This part is the floor, front and rear of a crawler robot's welded hull. 150 are needed a year.

Datum: x from the middle, y rearward, z up from the ground, in mm.

- It fits between two side walls whose inner faces are at x = ±165.5, and is welded to them.
- Outer faces: floor at z = 115 from y = -345 to 345; front up to the roof's edge at (y -489.6, z 319.8); rear up to (386.2, 284.7). The roof sheet, 2 thick, is welded on there, sloping 10.2° at the front and 34° at the rear.
- Rear wall, as x and height along the wall: threaded sockets of 20 at (75, 55), 16 at (135, 55) and 16 at (105, 95); air openings of 74 at (0, 100) and (-110, 100), each with four M4 screws on a 71.5 square.
- Floor: two M5 press-in studs at x = 0, y = 113 and 311, for a 0.6 kg resistor.
- Rain, mud and stones reach it; IP54. Separate tubes carry the main loads.

One sheet can make all three faces, which leaves no seam where the floor turns up at front and rear. I take 2 mm stainless steel 304, laser-cut flat with all its holes and then folded twice, with an inside radius of 2. The floor bears only the resistor, so thickness is a matter of knocks and welding.

The sheet is 331 wide, to butt against the walls' inner faces. Front and rear end 3.1 and 1.4 short of the corners with the roof. There the inner edges of the two sheets meet, and the outside is left open as a vee for the weld.

Socket holes are 0.5 over their threads: 20.5 and 16.5. The air openings are 74 with 4.5 screw holes. The stud holes are 5, for pressing in before the hull is welded.

CAD program (CadQuery, mm):

```python
"""Belly."""

import math
import cadquery as cq


def polar(radius, angle, centre=(0, 0)):
    return centre[0] + radius * math.cos(math.radians(angle)), centre[1] + radius * math.sin(math.radians(angle))


def heading(a, b):
    return math.degrees(math.atan2(b[1] - a[1], b[0] - a[0]))


def corners(x, y, centre=(0, 0)):
    return [(centre[0] + i * x, centre[1] + j * y) for i in (-1, 1) for j in (-1, 1)]


SHEET, BEND_R = 2, 2
CUT = 0.5  # clearance of a laser-cut hole or slot round what goes through it
HULL_IN = 165.5  # half width inside the walls
FLOOR_Z = 115
RIDGE = (-27, 403)
DECK_SLOPE, HATCH_SLOPE, PANEL_SLOPE = 10.2, 7.5, 34
DECK_RUN, HATCH_RUN, PANEL_RUN = 470, 298, 142
NOSE = polar(-DECK_RUN, DECK_SLOPE, RIDGE)
KNEE = polar(HATCH_RUN, -HATCH_SLOPE, RIDGE)
TAIL = polar(PANEL_RUN, -PANEL_SLOPE, KNEE)
FLOOR_FRONT, FLOOR_REAR = (-345, FLOOR_Z), (345, FLOOR_Z)
SOCKETS = {"Charge socket": ((75, -55), 20, 1.5), "Aerial": ((105, -95), 16, 1.5), "CAN socket": ((135, -55), 16, 1.5)}  # place on the rear wall and thread
VENTS, VENT_D = {"inlet": (0, -100), "outlet": (-110, -100)}, 74  # in the rear wall, sheltered by the tail
FAN_SCREWS = corners(71.5 / 2, 71.5 / 2)
RESISTOR_Y = 212
RESISTOR_STUDS = [(0, -99), (0, 99)]


def rear_plane():
    """The outside of the rear wall, with its origin at the floor; its Y points down the wall, so heights are negative."""
    return cq.Plane((0, *FLOOR_REAR), (1, 0, 0), (0, *polar(1, heading(FLOOR_REAR, TAIL) - 90)))


def folded(points, half_width, thickness=SHEET, radius=BEND_R):
    """A folded sheet, centred on x = 0, whose metal lies to the left of the line through points."""
    ways = [heading(a, b) for a, b in zip(points, points[1:])]
    near, far = [points[0]], [polar(thickness, ways[0] + 90, points[0])]
    bends = []
    for p, a, b in zip(points[1:], ways, ways[1:]):
        turn = (b - a + 180) % 360 - 180
        q = polar(thickness / math.cos(math.radians(turn / 2)), a + turn / 2 + 90, p)
        near.append(p)
        far.append(q)
        bends.append((p, radius + thickness * (turn > 0)))
        bends.append((q, radius + thickness * (turn < 0)))
    near.append(points[-1])
    far.append(polar(thickness, ways[-1] + 90, points[-1]))
    sheet = cq.Workplane("YZ").polyline(near + far[::-1]).close().extrude(half_width, both=True)
    for p, r in bends:
        sheet = sheet.edges(cq.selectors.NearestToPointSelector((0, *p))).fillet(r)
    return sheet


FRONT_CORNER, REAR_CORNER = DECK_SLOPE - heading(NOSE, FLOOR_FRONT), heading(TAIL, FLOOR_REAR) + 180 + PANEL_SLOPE


def short_of_roof(corner):
    """How far two sheets stop short of their corner when their inner edges meet, leaving a vee for the weld."""
    return SHEET / math.tan(math.radians(corner / 2))


front = polar(short_of_roof(FRONT_CORNER), heading(NOSE, FLOOR_FRONT), NOSE)
rear = polar(short_of_roof(REAR_CORNER), heading(TAIL, FLOOR_REAR), TAIL)
belly = folded([front, FLOOR_FRONT, FLOOR_REAR, rear], HULL_IN)

rear_wall = cq.Workplane(rear_plane())
for at, d, _ in SOCKETS.values():
    belly = belly.cut(rear_wall.pushPoints([at]).circle((d + CUT) / 2).extrude(-SHEET, combine=False))
for vent in VENTS.values():
    screws = [(vent[0] + x, vent[1] + y) for x, y in FAN_SCREWS]
    belly = belly.cut(rear_wall.pushPoints([vent]).circle(VENT_D / 2).extrude(-SHEET, combine=False))
    belly = belly.cut(rear_wall.pushPoints(screws).circle(2.25).extrude(-SHEET, combine=False))

result = (
    belly.copyWorkplane(cq.Workplane("XY", origin=(0, RESISTOR_Y, FLOOR_Z + SHEET)))
    .pushPoints(RESISTOR_STUDS)
    .hole(2 * 2.5, SHEET)
)
```
